Behind a compressor's control console sits a circuit board with 230 V on it. It needs a rear cover that can be earthed and that also clamps the controller to the console. Datum: middle of the console's cut-out, on its front face; x right seen from the front, y up; mm.

- Console: 1.5 sheet, cut-out 166 × 96. Room behind it: 200 × 120, 30 deep.
- The board's six pillars end 23.6 behind the datum, with M3 threads at (±73,±38) and (±28.5,−25.3). Pulling on them draws the controller's front frame against the console. Between the two lies a foam gasket 3 thick, which is squeezed to 2 when the frame touches the console.
- Low-voltage plugs need an opening of 100 × 26 at (0,−8).
- The 230 V wires leave separately at (71,2.5), through a rubber grommet for a cut-out of 22 × 42, R3.
- A contrast trimmer at (−32,31) is set with a screwdriver.
- An earth tab is welded on the back, and its contact must stay bare.
- Yearly need: 600.

The cover is a shallow tray, laser cut from 1 mm galvanised sheet and folded on four sides. Steel can be earthed, and the zinc protects it without paint, so the earth tab keeps bare metal round it.

Its size makes it a clamp. The tray is 176 × 106 mm outside, so its rim lands on the console 4 mm outside the cut-out. It is 22.1 mm deep inside, which is the distance from the console's back to the ends of the pillars: 23.6 − 1.5. When the six M3 screws are tightened, the rim pushes on the console and the pillars pull the front frame against the other side. The tray meets the pillars just as its rim lands, so it is the squeezed foam under the frame that keeps both pressed on the console. If the tray is folded 0.3 mm too shallow, the frame stands off by as much, and the foam is still squeezed by 0.7 mm instead of 1. The console needs no screw holes for the controller.

The plugs and the 230 V wires have separate windows, with 10 mm of metal between them. A 6 mm hole lets a screwdriver reach the trimmer while the cover stays on.

The flanges stop 2 mm short of the corners, so they fold without touching each other.

The model, in CadQuery:

```python
"""Controller cover. Its rim bears on the back of the console, and so clamps the bezel, the controller's front frame.

x is the brief's. z runs down from the tray's upper edge: z = 53 - y of the brief.
y runs forward from the tray's outer face, 24.6 behind the datum; so the program's front is the cover's back.
"""

import cadquery as cq

SIDES = (-1, 1)
CLEAR = {3: 3.4, 4: 4.5, 5: 5.5, 6: 6.6, 8: 9, 10: 11, 12: 13.5, 16: 17.5}
PANEL_T = 1.5
BEZEL_W = 180
BEZEL_H = 110
BOARD_T = 1.6
BOARD_TOP = -4
PILLAR = 18
BOARD_HOLES = [(73 * i, 38 * j) for i in SIDES for j in SIDES] + [(28.5 * s, -25.3) for s in SIDES]
COVER_Z, COVER_T, TRIMMER = BOARD_TOP - BOARD_T - PILLAR, 1, (32, 31)  # the contrast trimmer as seen from behind
MAINS_WINDOW = (22, 42)
MAINS_WINDOW_AT = (71, 2.5)


def oblong(w, h, r, at=(0, 0)):
    """A block with rounded corners, as thick as the cover's front."""
    return cq.Workplane("XZ").center(*at).rect(w, h).extrude(-COVER_T).edges("|Y").fillet(r)


def block(w, depth, h, bends, r, at):
    """A block from y = 0 and z = 0 up, its two front edges along the bends rounded, then moved to its place."""
    body = cq.Workplane("XY").box(w, depth, h, centered=(True, False, False))
    return body.edges(f"{bends} and <Y").fillet(r).translate(at)


def pan(w, h, depth, t):
    """A tray on the front plane, from z = 0 up, with four flanges toward +y."""
    sides = block(w, depth, h - 4 * t, "|Z", 2 * t, (0, 0, 2 * t)).cut(
        block(w - 2 * t, depth, h - 4 * t, "|Z", t, (0, t, 2 * t))
    )
    ends = block(w - 4 * t, depth, h, "|X", 2 * t, (0, 0, 0)).cut(
        block(w - 4 * t, depth, h - 2 * t, "|X", t, (0, t, t))
    )
    return sides.union(ends)


w, h = BEZEL_W - 4, BEZEL_H - 4
cover = (
    pan(w, h, COVER_T - COVER_Z - PANEL_T, COVER_T)
    .copyWorkplane(cq.Workplane("XZ"))
    .pushPoints([(x, h / 2 - y) for x, y in BOARD_HOLES])
    .circle(CLEAR[3] / 2)
    .cutBlind(-COVER_T)
    .cut(oblong(100, 26, 3, (0, h / 2 + 8)))  # for the terminal plugs
    .cut(oblong(*MAINS_WINDOW, 3, (MAINS_WINDOW_AT[0], h / 2 - MAINS_WINDOW_AT[1])))
    .pushPoints([(-TRIMMER[0], h / 2 - TRIMMER[1])])
    .circle(6 / 2)
    .cutBlind(-COVER_T)
)

result = cover
```
